Charging a breaker's springs takes about half a turn of a large gear. If the drive lets go, this pawl must stop the gear from turning back.
- Gear: 72 teeth, module 1.5, 20° pressure angle, 8 mm wide.
- Pivot: a fixed post 69.2 mm from the gear's axis, with a 9.95 mm journal. Its shoulder and clip leave 5.7 mm for the pawl, starting 0.2 mm before the gear's inner face.
- Place of engagement: 19 to 21° round the gear from the pivot, in the charging direction, so that run-back pushes toward the post.
- Load: the springs turn the gear back with up to 41 N m, which is 41/0.051 = 0.8 kN at the teeth. A one-way clutch on the springs' shaft catches them without a drop, so the gear never falls back on the pawl under their load.
- A torsion spring beside the pawl's inner face presses it in. It needs a hold for its leg, 14 mm from the pivot.
- Life: 20,000 charges, about 35 teeth each, greased.

Please plan for 1,500 a year.

Run-back must press the pawl deeper, never throw it out. The nose, about 26 mm from the pivot, therefore has a flank set so that the gear's push passes some 2 mm to one side of the pivot, the side that draws the pawl in. The nose's other side slopes, so teeth moving the charging way lift it.

The tip reaches 2.5 mm below the gear's tips and stays 0.9 mm off the roots, so it bears on its flank and not on its point.

The pawl is laser-cut from 5 mm 42CrMo4. That leaves 0.7 mm of side play for the tolerance of rolled plate, and in the 10 mm eye 0.8 kN makes only 16 MPa. It drops over some 700,000 teeth in its life, so it is hardened to 48 HRC. Eye and loaded flank are ground afterwards, because they decide the line of the push. A 1.2 mm hole takes the spring's leg. It is too small for the laser in 5 mm plate, and is drilled before hardening.

CAD program (CadQuery, mm):

```python
"""Holding pawl. Its pivot is the z axis, and the gear's inner face lies on z = 55.5.

CAM is the gear's axis and HOLD the pivot, both in the mechanism's coordinates.
"""

import math
import cadquery as cq

ORIGIN = (0, 0)


def polar(centre, radius, angle):
    return (centre[0] + radius * math.cos(math.radians(angle)), centre[1] + radius * math.sin(math.radians(angle)))


def heading(start, end):
    return math.degrees(math.atan2(end[1] - start[1], end[0] - start[0]))


def acos(ratio):
    return math.degrees(math.acos(ratio))


def tangent(radius, point, side):
    """Where a line from this point touches a circle about the origin, on the left (1) or right (-1)."""
    return polar(ORIGIN, radius, heading(ORIGIN, point) + side * acos(radius / math.hypot(*point)))


def seen_from(centre, point, angle=0):
    """A place in the coordinates of a piece that sits on centre, turned by angle."""
    return polar(ORIGIN, math.dist(centre, point), heading(centre, point) - angle)


LEG_HOLE = 1.2
CAM = (80, 192)
HOLD = (11, 197)
MODULE = 1.5
GEAR_TEETH = 72
HOLD_X = (55.5, 60.5)
HOLD_TOOTH = 195
HOLD_PIN = 10
HOLD_HUB = 8
HOLD_HOOK = (19, 185)
HOLD_NOSE = [seen_from(HOLD, polar(CAM, MODULE * GEAR_TEETH / 2 + depth, HOLD_TOOTH + angle)) for depth, angle in ((6, 2.5), (1.5, 1.8), (-1, 0.85), (-1, 0), (2, -2), (3.5, -8))]

pawl = (
    cq.Workplane("XY", origin=(0, 0, HOLD_X[0]))
    .polyline([tangent(HOLD_HUB, HOLD_NOSE[0], -1), *HOLD_NOSE, tangent(HOLD_HUB, HOLD_NOSE[-1], 1)])
    .threePointArc((-HOLD_HUB, 0), tangent(HOLD_HUB, HOLD_NOSE[0], -1))
    .close()
    .extrude(HOLD_X[1] - HOLD_X[0])
    .faces(">Z")
    .workplane(origin=(0, 0, 0))
    .hole(HOLD_PIN)
    .pushPoints([seen_from(HOLD, HOLD_HOOK)])
    .hole(LEG_HOLE)
)

result = pawl
```
